In an oil-fired heater's cabinet, two fuel hoses run from the pump at the front, round the heater's right front corner, to the back panel. They must not touch the heater, and need shading from the part of it that stands beside them. This part stands between and carries them.

Sizes in mm from the cabinet's centre line (right) and front face (back):
- It stands on a flat steel plate, which reaches 227.5 right and starts 232 back.
- Heater base: 390 square, its corners rounded to 10, centred 445 back. Its shell above is 370 across.
- The hood's inner face is 228.5 right. The hoses, 12.7 thick, run one above the other in clips that stand out 18.3.
- The hoses come down to the plate between 100 and 125 left of centre, and leave for the back panel beyond 560 back.
- The blower housing hangs about 130 above the plate.

Needed: 1,500 a year.

The narrow place is on the right, with 33.5 mm between heater base and hood. A wall with its outer face at 200 leaves 3.5 mm to the base and, with the clips on, 10 mm to the hood. Along the front, the outer face lies at 244, which clears the base by 4.5 mm.

One L-shaped strip does both sides. It runs from 90 left of centre, near where the hoses arrive, round the corner and back to 560. At 67 mm high it covers both hoses with room for their clips, and stays well under the blower. The corner has an 18 mm outside radius, so the hoses pass no sharp edge. Inside, it clears the base's rounded corner by 2.9 mm.

It carries only the hoses, so 1.5 mm DC01 is enough: laser cut, folded once, welded to the plate and powder coated. The clips go on weld studs, so the wall has no holes for heat to pass.

CAD program (CadQuery, mm):

```python
"""Hose shield. It stands between the heater and the fuel hoses, which are clipped to its outside.

Heights count from the underside of the plate that it stands on.
"""

import cadquery as cq

T = 1.5
SHIELD = (200, 244)
SHIELD_ENDS = (-90, 560)
SHIELD_H = 70
SHIELD_R = 18
PLATE_T = 3

x, y = SHIELD
x_end, y_end = SHIELD_ENDS

result = (
    cq.Workplane("XY")
    .workplane(offset=PLATE_T)
    .moveTo(x_end, y)
    .lineTo(x - SHIELD_R, y)
    .tangentArcPoint((x, y + SHIELD_R), relative=False)
    .lineTo(x, y_end)
    .lineTo(x - T, y_end)
    .lineTo(x - T, y + SHIELD_R)
    .tangentArcPoint((x - SHIELD_R, y + T), relative=False)
    .lineTo(x_end, y + T)
    .close()
    .extrude(SHIELD_H - PLATE_T)
)
```
